Cables rise through the middle of a robot's slewing gear. Design the fixed tube that keeps them apart from the gears and the grease.

Datum: the reducer's output face, which doesn't turn. Three M5 threads lie in it on an 85 circle. Its bore is 70.04 for the first 34 mm. Further up, a gear with a 74 bore spins round the tube. A 70 × 90 × 10 lip seal, which turns with the arm at up to 172°/s, runs on the tube from 172 to 182. A rubber bush closes the space at 196.5. Below the face, the base leaves a hole of 112.

A plastic liner is pressed into each end: 62.1 outside, 40 long, with a collar 68 across and 3 high that stays outside the tube. The cables need all the room they can get. 400 a year.

The seal sets the outside and the liners the inside: 69.96 over a 62 bore, which leaves a 4 mm wall. I turn it from C45 and blacken it. The lip rubs at only π × 70 × 29 / 60, about 0.1 m/s, so the track needs no hardening.

The tube rises 190 from the datum. That is 8 past the seal, and with the liner's collar on top it still stays 3.5 below the bush. Inside, the top edge is chamfered 1 mm, which starts the liner. Outside, such a chamfer is too little to open the seal's lip: it leaves 68 at the tip, where a 70 shaft should start at 66 or less, and the lip can fold. So the outside has a cone from 66 at the tip to the full 69.96 at 5 below it, about 22° to the axis, which still ends 3 above the seal. The upper liner goes in after the tube has passed the seal, since its collar is wider than the tip.

At the bottom a flange of 98 × 6 takes the three M5 screws and passes the base's hole with 7 mm to spare all round. The reducer's bore centres the tube over 34 mm, so the flange only has to hold it and close the joint. It goes on with flange sealant, since bare steel would let the grease creep out.

CAD program (build123d, mm):

```python
"""Cable tube 1. z = 0 is the reducer's output face and z points down: the flange lies from 0 to 6, and the tube's top is at -190."""

import math
from dataclasses import dataclass, replace
from build123d import *

HERE = Location()
FLIP = Rot(180, 0, 0)
PITCH = {3: 0.5, 4: 0.7, 5: 0.8, 6: 1, 8: 1.25, 10: 1.5, 12: 1.75, 16: 2}
CLEARANCE = {3: 3.4, 4: 4.5, 5: 5.5, 6: 6.6, 8: 9, 10: 11, 12: 13.5}
COUNTERBORE = {4: 8, 5: 10, 6: 11, 8: 15, 10: 18, 12: 20}
DRILL_POINT = 140
PLAY = 0.04  # on the diameter: the tube is so much under 70, and the reducer's bore as much over
PRESS = 0.02  # of a dowel in its hole
STOCK = 3  # on the faces of castings that are machined


def level(axis, height, way=1):
    """A face square to an axis, at a height along it; way=-1 looks back."""
    return axis * Pos(0, 0, height) * (FLIP if way < 0 else HERE)


def polar(radius, angle):
    return radius * math.cos(math.radians(angle)), radius * math.sin(math.radians(angle))


def spaced(count, first=0):
    return tuple(first + 360 * k / count for k in range(count))


def circle_of(pcd, angles):
    return tuple(polar(pcd / 2, angle) for angle in angles)


@dataclass(frozen=True, eq=False)
class Holes:
    """Like holes in one face, whose z points out of the metal. kind: drill, tap, ream, or flat for a counterbore."""

    kind: str
    d: float
    face: Location
    spots: tuple
    depth: float
    pitch: float = 0
    above: float = 1  # the cut begins so far above the face
    lead: float = 1  # the drill goes so far beyond a reamer

    @property
    def core(self):
        return {"tap": round(self.d - self.pitch + 0.001, 1), "ream": round(self.d - (0.2 if self.d <= 13 else 0.5), 1)}.get(self.kind, self.d)

    @property
    def core_depth(self):
        return self.depth + {"tap": 2 * self.pitch, "ream": self.lead}.get(self.kind, 0)

    @property
    def point(self):
        return 0 if self.kind == "flat" else self.core / 2 / math.tan(math.radians(DRILL_POINT / 2))

    @property
    def places(self):
        return [self.face * Pos(x, y) for x, y in self.spots]

    def on(self, place):
        """The same holes, as the piece that stands at this place has them."""
        return replace(self, face=place.inverse() * self.face)

    def at(self, place):
        return replace(self, face=place * self.face)

    def through(self, wall):
        return replace(self, depth=wall + 2 * self.pitch)


@dataclass(frozen=True, eq=False)
class Bolts:
    """Like screws. The heads bear on seat, and the thread begins grip below it."""

    size: int
    length: int
    seat: Location
    spots: tuple
    grip: float
    standard: str = "ISO4762"

    @property
    def places(self):
        return [self.seat * Pos(x, y) for x, y in self.spots]

    @property
    def tapped(self):
        pitch = PITCH[self.size]
        return Holes("tap", self.size, level(self.seat, -self.grip), self.spots, self.length - self.grip + 2 * pitch, pitch)

    @property
    def clear(self):
        return Holes("drill", CLEARANCE[self.size], self.seat, self.spots, self.grip + 1)

    @property
    def clear_from_below(self):
        return Holes("drill", CLEARANCE[self.size], level(self.seat, -self.grip, -1), tuple((x, -y) for x, y in self.spots), self.grip + STOCK + 1)

    def sunk(self, depth):
        return Holes("flat", COUNTERBORE[self.size], level(self.seat, depth), self.spots, depth)

    def at(self, place):
        return replace(self, seat=place * self.seat)


@dataclass(frozen=True, eq=False)
class Seat:
    """A milled floor and the room above it: round, or (length, width, corner radius). A bore that fits has a lead-in."""

    floor: Location
    size: float | tuple
    height: float
    lead: float = 0


DOWEL = (6, 16)
DOWEL_SLOT = (8, DOWEL[0] + PLAY, 2.5)  # in a link, for the dowel of its reducer: length, width, corner radius


def dowel_holes(face, spot, dowel=DOWEL):
    """A dowel across a joint face: its tight hole below the face, and the sliding one above it."""
    d, depth = dowel[0], dowel[1] / 2 + 1
    return Holes("ream", d - PRESS, face, (spot,), depth), Holes("ream", d + PRESS, face * FLIP, ((spot[0], -spot[1]),), depth)


@dataclass(frozen=True)
class Cycloid:
    rating: str
    length: int
    flange_d: int
    flange: tuple  # depths of its two faces
    body_d: int
    body: tuple
    ring_d: int  # circle of the pins
    pins: int
    pin_d: int
    carrier_d: int
    plate: int  # thickness of the output plate
    disc: int
    eccentric_d: int
    bore: int
    module: float
    sun: int
    crank_teeth: int
    gears: tuple
    case_screws: tuple  # size, circle, angles
    output_screws: tuple  # size, spots
    centre_bearing: tuple  # bore, outside, width; empty unless the reducer is hollow
    seal: int  # width of its own lip seal between case and carrier; 0 if it is sold without
    dowel: tuple  # radius and angle, in the output face; between two cranks, where an anvil can back the carrier
    grams: int

    @property
    def crank_radius(self):
        return self.module * (self.sun + self.crank_teeth) / 2

    @property
    def throw(self):
        return round(0.3 * self.ring_d / self.pins, 1)

    @property
    def race(self):
        """Bore, outside and width of a main bearing."""
        return self.carrier_d - 10, self.ring_d + self.pin_d + 4, self.disc * 2 // 3

    @property
    def discs_end(self):
        return self.plate + 2 * self.disc + 1.4

    @property
    def ratio(self):
        return 1 + self.pins * self.crank_teeth / self.sun

    @property
    def output_seal(self):
        return self.carrier_d, self.race[1], self.seal

    @property
    def dowel_hole(self):
        return dowel_holes(HERE, polar(*self.dowel))[0]

    def dowel_slot(self, face):
        """In the link on this output face. It points at the axis: the pilot centres the link, and the dowel only clocks it."""
        (radius, angle), depth = self.dowel, self.dowel_hole.depth
        return Seat(level(face * Rot(0, 0, angle) * Pos(radius, 0), depth, -1), DOWEL_SLOT, depth)

    def case_bolts(self, length, under_head=0, beyond=0):
        size, pcd, angles = self.case_screws
        return Bolts(size, length, level(HERE, under_head - self.flange[0]), circle_of(pcd, angles), self.flange[1] - self.flange[0] + under_head + beyond)

    def output_bolts(self, length, wall):
        size, spots = self.output_screws
        return Bolts(size, length, level(HERE, wall), spots, wall)


def between_cranks(pcd, *offsets):
    return circle_of(pcd, [angle + offset for angle in spaced(3, 60) for offset in offsets])


MOTOR_1_ANGLE = 60  # from the rear, toward the motor side
REDUCER_1 = Cycloid("size 200, hollow, 1960 N m", 94, 336, (71, 101), 290, (10, 123), 260, 44, 8, 252, 34, 20, 44, 70, 2, 50, 40, (97, 111),
                    (12, 314, spaced(16, MOTOR_1_ANGLE)[1:]), (12, between_cranks(210, -21, -7, 7, 21)), (90, 115, 13), 10, (90, 60), 50000)
REDUCER_4 = Cycloid("size 50, hollow, 490 N m, tilting moment 1764 N m and 3528 N m momentary", 64, 222, (8, 26), 184, (6, 64), 164, 42, 6, 146, 20, 14, 26, 35, 1.5, 36, 30, (67, 77),
                    (8, 204, spaced(8, 22.5)), (8, between_cranks(120, -18, 0, 18)), (45, 58, 7), 0, (46, 60), 14000)
OUTPUT_1 = 154
PLATTER = [(180, 310, 5), (243, 310, 8), (243, 330, 8), (224, 330, 6), (198, 357, 12)]
DECK = PLATTER[-1][1]


def tube_half(d, wall, length, flange_d, flange, lead):
    return [(d / 2 - wall, -length, -1), (lead[0] / 2, -length), (d / 2 - PLAY / 2, lead[1] - length), (d / 2 - PLAY / 2, 0), (flange_d / 2, 0, -0.5), (flange_d / 2, flange, -0.5), (d / 2 - wall, flange, -1.5)]


TUBE_TOP = DECK - 13
TUBE_LEAD = (66, 5)  # the cone that opens the seal's lip: small diameter, length
CABLE_TUBE_1 = tube_half(REDUCER_1.bore, 4, TUBE_TOP - OUTPUT_1, 98, 6, TUBE_LEAD)
TUBE_BOLTS = {REDUCER_1: Bolts(5, 14, level(HERE, 6), circle_of(85, spaced(3, 60)), 6), REDUCER_4: Bolts(4, 12, level(HERE, 5), circle_of(52, spaced(3, 60)), 5)}


def corners(points):
    """The points of an outline, with each chamfer drawn out."""
    drawn = []
    for before, (x, y, *edge), after in zip([points[-1], *points], points, [*points[1:], points[0]]):
        if edge and edge[0] < 0:
            drawn += [tuple(Vector(x, y) - (Vector(*other[:2]) - Vector(x, y)).normalized() * edge[0])[:2] for other in (before, after)]
        else:
            drawn.append((x, y, *edge))
    return drawn


def outline(points):
    """A sketch through points; a third number rounds that corner or, if negative, chamfers it."""
    points = corners(points)
    with BuildSketch(mode=Mode.PRIVATE) as sketch:
        Polygon(*[point[:2] for point in points], align=None)
        for x, y, radius in [point for point in points if len(point) > 2]:
            fillet(sketch.vertices().sort_by_distance((x, y, 0))[0], radius)
    return sketch.sketch


def turned(half, at=HERE, mode=Mode.ADD):
    """Revolves a half section of (radius, height) points about the z of a place."""
    return revolve(at * (Plane.XZ * outline(half)), Axis(at), mode=mode)


def drill(groups):
    for holes in groups:
        wall = [(0, holes.above), (holes.d / 2, holes.above), (holes.d / 2, -holes.depth)]
        pilot = sorted({(holes.core / 2, -holes.depth), (holes.core / 2, -holes.core_depth)}, reverse=True) if holes.core < holes.d else []
        cutter = turned([*wall, *pilot, (0, -holes.core_depth - holes.point)], mode=Mode.PRIVATE)
        with Locations(holes.places):
            add(cutter, mode=Mode.SUBTRACT)


half = CABLE_TUBE_1
holes = [TUBE_BOLTS[REDUCER_1].clear]

with BuildPart() as part:
    turned(half)
    drill(holes)

result = part.part
```
